Design the upright shaft that turns a gramophone's platter at up to 88 rpm. Heights are from the top face of the motor's lower plate. The shaft stands on a 4 mm ball whose top is at -2.7, guided by a 5 mm bore that ends at 2. A wheel of 85 teeth, module 0.8, lies at 31 to 34, with its axis 40.8 mm away, and must drive the shaft five times faster than itself. A fibre wheel with a 9 mm bore, 4 mm thick, is pressed on from above and sits at 74 to 78. The upper bush, 8 mm bore, runs from 80 to 86 and should leave 0.6 mm end float. The platter's hub has an 8 mm bore up to 147 and hangs on a 3 mm cross pin at 132. Records with a 7.25 mm hole lie at 147.5 to 149. Platter and record press down with about 9 N; torque can reach 0.8 N m. Yearly need: 400.

Five to one from 85 teeth gives a 17-tooth pinion, which at module 0.8 also fits the 40.8 mm centres. It is hobbed in one piece with the shaft from C45. It is 6 mm long against the wheel's 3, so end float never uncovers the mesh. The 11 mm land above it lies under the 11.6 mm tooth roots and lets the hob run out.

That land ends at 74 as the seat for the fibre wheel, which presses over a 9.05 mm knurl. The knurled land stops at 79.4, 0.6 mm below the bush, and so sets the end float. Above it the shaft is 7.95 mm for bush and hub, with a 3 mm cross hole at 132.

The top is 7.1 mm, so a record drops on with 0.15 mm to spare, and its end is rounded to find the hole. The foot is 4.95 mm, hardened and ground, because all the weight turns on one point of the ball.

The model, in CadQuery:

```python
"""Spindle. Its rounded tip fits the 7.25 mm hole of a record.

z = 0 lies 53 mm below the top face of the motor's lower plate.
"""

from math import acos, cos, degrees, pi, radians, sin, tan
import cadquery as cq

PLAY, BACKLASH, KNURL = 0.05, 0.08, 0.05
SPINDLE_PINION = (0.8, 17)
PLATE = 3
UPPER = 134
BUSH_L = 4
END_FLOAT = 0.6
SECOND_Z, GOVERNOR_Z, WHEEL_T, PINION_L = 84, 127, 3, 6


def polar(r, angle):
    return (r * cos(radians(angle)), r * sin(radians(angle)))


BALL_D = 4
STEP_TOP = 55
STEP_DEPTH = 7.5
PLATTER_TOP = 199.5
SPINDLE_TIP = 7.1
SPINDLE_TOP = 208
SPINDLE_PIN_Z = 185


def toothed(gear, z, width):
    """An involute gear from z up; a tooth points along +x."""
    module, count = gear
    pressure = radians(20)
    pitch = module * count / 2
    tip = pitch + module
    base, root = pitch * cos(pressure), tip - 2.25 * module

    def involute(a):
        return tan(a) - a

    def half(r):
        return degrees((pi / 2 - BACKLASH) / count + involute(pressure) - involute(acos(min(base / r, 1))))

    radii = [root + (tip - root) * k / 4 for k in range(5)]
    profile = cq.Workplane("XY", origin=(0, 0, z)).moveTo(*polar(root, -half(root)))
    for k in range(count):
        at = 360 * k / count
        rise = [polar(r, at - half(r)) for r in radii]
        fall = [polar(r, at + half(r)) for r in radii[::-1]]
        if k:
            profile = profile.lineTo(*rise[0])
        profile = (
            profile.spline(rise[1:], includeCurrent=True)
            .lineTo(*fall[0])
            .spline(fall[1:], includeCurrent=True)
        )
    return profile.close().extrude(width)


SHOULDER_Z = UPPER + PLATE - BUSH_L - END_FLOAT
SPINDLE_PINION_Z = SECOND_Z + (WHEEL_T - PINION_L) / 2
BALL_Z = STEP_TOP - STEP_DEPTH - 1.5 + BALL_D / 2 / sin(radians(59))

start, chamfer, tip_fillet = BALL_Z + BALL_D / 2, 0.8, 2.5
shaft = (
    cq.Workplane("XZ")
    .polyline([
        (0, start),
        ((5 - PLAY) / 2 - chamfer, start),
        ((5 - PLAY) / 2, start + chamfer),
        ((5 - PLAY) / 2, STEP_TOP + 1),
        (9 / 2, STEP_TOP + 1),
        (9 / 2, SPINDLE_PINION_Z),
        (11 / 2, SPINDLE_PINION_Z),
        (11 / 2, GOVERNOR_Z),
        ((9 + KNURL) / 2, GOVERNOR_Z),
        ((9 + KNURL) / 2, SHOULDER_Z),
        ((8 - PLAY) / 2, SHOULDER_Z),
        ((8 - PLAY) / 2, PLATTER_TOP),
        (SPINDLE_TIP / 2, PLATTER_TOP),
        (SPINDLE_TIP / 2, SPINDLE_TOP - tip_fillet),
    ])
    .tangentArcPoint((SPINDLE_TIP / 2 - tip_fillet, SPINDLE_TOP), relative=False)
    .lineTo(0, SPINDLE_TOP)
    .close()
    .revolve(360, (0, 0), (0, 1))
)
pin_hole = cq.Workplane("YZ", origin=(-10, 0, SPINDLE_PIN_Z)).circle(1.5).extrude(20)

result = shaft.union(toothed(SPINDLE_PINION, SPINDLE_PINION_Z, PINION_L)).cut(pin_hole)
```
